This is the side wall of a sealed, welded hull for a six-wheeled carrier; it locates three wheel bearing housings and keeps out water to 500 mm depth. Measured from the middle axle's centre, the axles lie at 0 and 660 mm fore and aft, the floor's underside 90 mm below and the deck's underside 414 mm above. The end plates' inner faces stand upright 938 mm ahead and 908 mm behind, and from 326 mm above the axle they lean inward by 18 degrees down to the floor. Each housing has a 99.95 mm pilot, six M10 screws on a 130 mm circle, two of them level with the axle, and an O-ring that seals on the wall's outer face. A 10 mm doubler is welded behind each opening. Each wheel puts up to 680 Nm of tipping moment into the wall. We need 120 a year, for left and right.

The wall has to be a flat sealing face, a weldable hull plate and the locator for three housings. One 4 mm S235 plate does all three, and laser cutting puts every opening in place in one pass.

- **Outline:** 1,846 mm long at the top, 1,576 mm at the bottom and 504 mm high, so its edges meet floor, deck and end plates in straight seams. The corner at each knuckle is rounded by 20 mm, which clears the inside of the end plate's bend.
- **Bores:** 100.4 mm, which leaves 0.45 mm on the pilot. The wall alone centres the housing, and the doubler behind takes the tipping moment with it.
- **Screw holes:** 11 mm for M10.
- **Left and right:** the plate is flat and has no countersinks, so one cut piece serves both sides.
- **Edges:** broken 0.3 mm on both faces, because the lower edge lies open along the keel where hands reach.

The part in build123d (millimetres):

```python
"""Tub side."""

from math import cos, radians, sin, tan
from build123d import *

CLEAR = {3: 3.4, 5: 5.5, 6: 6.6, 8: 9, 10: 11, 12: 13}
EDGE_BREAK = 0.3  # on the cut edges of plates that a hand meets
WHEELBASE = 660
AXLE_Z = 310
AXLES = (WHEELBASE, 0, -WHEELBASE)
PLATE = 4
PLATE_R = 5
SHEET = 3
NOSE_X = 942
TAIL_X = -912
TUB_X = (NOSE_X + TAIL_X) / 2
TUB_HALF = (NOSE_X - TAIL_X) / 2
KEEL_Z = 220
KNUCKLE_Z = 635
DECK_Z = 727
LEAN = 18
EAVE_Z = DECK_Z - SHEET
PILOT_D = 100
BOLT_R = 65


def outline(points, plane=Plane.XY):
    """A closed sketch through corners (x, y) or (x, y, radius)."""
    with BuildSketch(plane) as sketch:
        Polygon(*[p[:2] for p in points], align=None)
        for x, y, *radius in points:
            if radius:
                fillet(sketch.vertices().sort_by_distance((x, y, 0))[0], radius[0])
    return sketch.sketch


def ring_of(count, radius, start=0):
    return [(radius * cos(radians(start + 360 * k / count)), radius * sin(radians(start + 360 * k / count))) for k in range(count)]


def both_ways(half):
    """The corners of an outline's right half, followed by their mirror images."""
    return half + [(-x, *rest) for x, *rest in half[::-1]]


HOUSING_BOLTS = ring_of(6, BOLT_R)


def inside_half(z):
    """Half the tub's inside length at height z, below the knuckle."""
    return TUB_HALF - (KNUCKLE_Z - z) * tan(radians(LEAN)) - PLATE / cos(radians(LEAN))


def side_blank():
    """Its origin lies on the middle axle."""
    knuckle = KNUCKLE_Z + PLATE * tan(radians(LEAN / 2))
    half = [(inside_half(KEEL_Z), KEEL_Z), (TUB_HALF - PLATE, knuckle, PLATE_R + 15), (TUB_HALF - PLATE, EAVE_Z)]
    with BuildPart() as part:
        extrude(outline([(x + TUB_X, z - AXLE_Z, *r) for x, z, *r in both_ways(half)]), PLATE)
        with Locations(*[(x, 0) for x in AXLES]):
            Hole(PILOT_D / 2 + 0.2)
            with Locations(*HOUSING_BOLTS):
                Hole(CLEAR[10] / 2)
    return part.part


blank = side_blank()
lies_open = lambda way: abs(way.Z) > 0.7

with BuildPart() as part:
    add(blank)
    edges = [edge for face in part.faces() if lies_open(face.normal_at()) for edge in face.outer_wire().edges()]
    chamfer([edge for edge in edges if edges.count(edge) == 1], EDGE_BREAK)

result = part.part
```
